Four of these hang a stabilised camera under a plate in the drone and keep rotor vibration out of the picture. That makes 120,000 a year.

The camera unit weighs 24 g. The rotors turn at 78 Hz in hover and faster in a climb, so the unit should ring below 40 Hz on its four mounts.

Datum: the top face of the camera unit's wing, heights up.
- Wing: 1.4 mm thick, with a 5.2 mm hole.
- Plate: underside at 6.5 mm, 1.2 mm thick, with a 3.4 mm hole, slightly countersunk below.
- Circuit board: underside at 15.7 mm, over all four mounts; it is fitted after them.

The mount is fitted by hand, without tools or glue, and only the top of the plate can be reached when its upper end goes in. It must stay soft from -10 to 40 °C.

For 40 Hz the four mounts together may have 0.024 x (2π x 40)² = 1,500 N/m, or 0.38 N/mm each. A solid rubber plug of this size would be far stiffer, so I make a hollow bell, 7 mm across with 0.5 mm walls. I estimate 0.25 N/mm, which gives about 32 Hz; the first mouldings must confirm it. The static sag is then 0.06 N / 0.25 = 0.24 mm.

Silicone keeps its softness over the whole temperature range, and it stretches enough to be stripped off the core that forms the hollow.

The foot is open and hollow, so its 6.1 mm lip folds in and buttons through the wing's 5.2 mm hole. The upper end has a 3.4 mm neck and a 4.6 mm head. A thin tail on the head goes through the plate first, and pulling it from above draws the head after it. The tail ends 0.8 mm below the circuit board, so it can stay on.

The part in build123d (millimetres):

```python
"""Damper. A thin silicone bell. Its hollow foot buttons into the wing, whose top face lies at z = 0.1; its head is drawn through the plate by the tail."""

import math
from build123d import *

WALL = 1.2
GIMBAL = (0, -97.5, 15)  # where roll and pitch cross
BAY_TOP = 47
WING_Z = (22.9, 24.3)
DAMPER_R, DAMPER_WALL, DAMPER_FOOT, DAMPER_NECK, DAMPER_TAIL = 3.5, 0.5, 5.2, 3.4, 7.2


def outline(points, inset=0.0, z=0.0):
    """A closed wire through corners (x, y) or (x, y, radius), moved in by inset."""
    ps = [Vector(p[0], p[1], z) for p in points]
    turn = math.copysign(1, sum(a.X * b.Y - a.Y * b.X for a, b in zip(ps, ps[1:] + ps[:1])))
    corners = []
    for k, p in enumerate(ps):
        a, b = (p - ps[k - 1]).normalized(), (ps[(k + 1) % len(ps)] - p).normalized()
        inward = Vector(-a.Y - b.Y, a.X + b.X) * (turn / (1 + a.dot(b)))
        tip = p + inward * inset
        if len(points[k]) < 3:
            corners.append([tip])
            continue
        convex = math.copysign(1, a.cross(b).Z) * turn
        radius, half = max(points[k][2] - convex * inset, 0.2), math.acos(a.dot(b)) / 2
        crest = tip + inward.normalized() * (convex * radius * (1 / math.cos(half) - 1))
        corners.append([tip - a * (radius * math.tan(half)), crest, tip + b * (radius * math.tan(half))])
    edges = []
    for here, there in zip(corners, corners[1:] + corners[:1]):
        edges += [Edge.make_three_point_arc(*here)] if len(here) == 3 else []
        edges.append(Edge.make_line(here[-1], there[0]))
    return Wire(edges)


def turned(profile):
    """A profile in radius and z, revolved about z."""
    return Solid.revolve(Plane.XZ * Face(outline(profile)), 360, Axis.Z)


PLATE_Z = BAY_TOP - WALL
DAMPER_Z = WING_Z[1] - 0.1
DAMPER_GAP = PLATE_Z - GIMBAL[2] - DAMPER_Z

foot, neck, t, top = DAMPER_FOOT / 2, DAMPER_NECK / 2, DAMPER_WALL, DAMPER_GAP + WALL
outside = [(foot - t, -2.2), (foot + 0.1, -2.2), (foot + 0.45, -1.7), (foot + 0.45, -1.22), (foot, -1.22), (foot, 0.4), (DAMPER_R, 0.8, 0.9), (DAMPER_R, DAMPER_GAP - 0.8, 1), (neck, DAMPER_GAP - 0.45),
           (neck, top), (neck + 0.6, top), (neck + 0.6, top + 0.5), (0.8, top + 2), (0.7, top + DAMPER_TAIL), (0, top + DAMPER_TAIL)]
inside = [(0, DAMPER_GAP - 0.92), (neck - 0.2, DAMPER_GAP - 0.92), (DAMPER_R - t, DAMPER_GAP - 1.22, 0.5), (DAMPER_R - t, 1.13, 0.4), (foot - t, 0.73)]
with BuildPart() as p:
    add(turned(outside + inside))

result = p.part
```
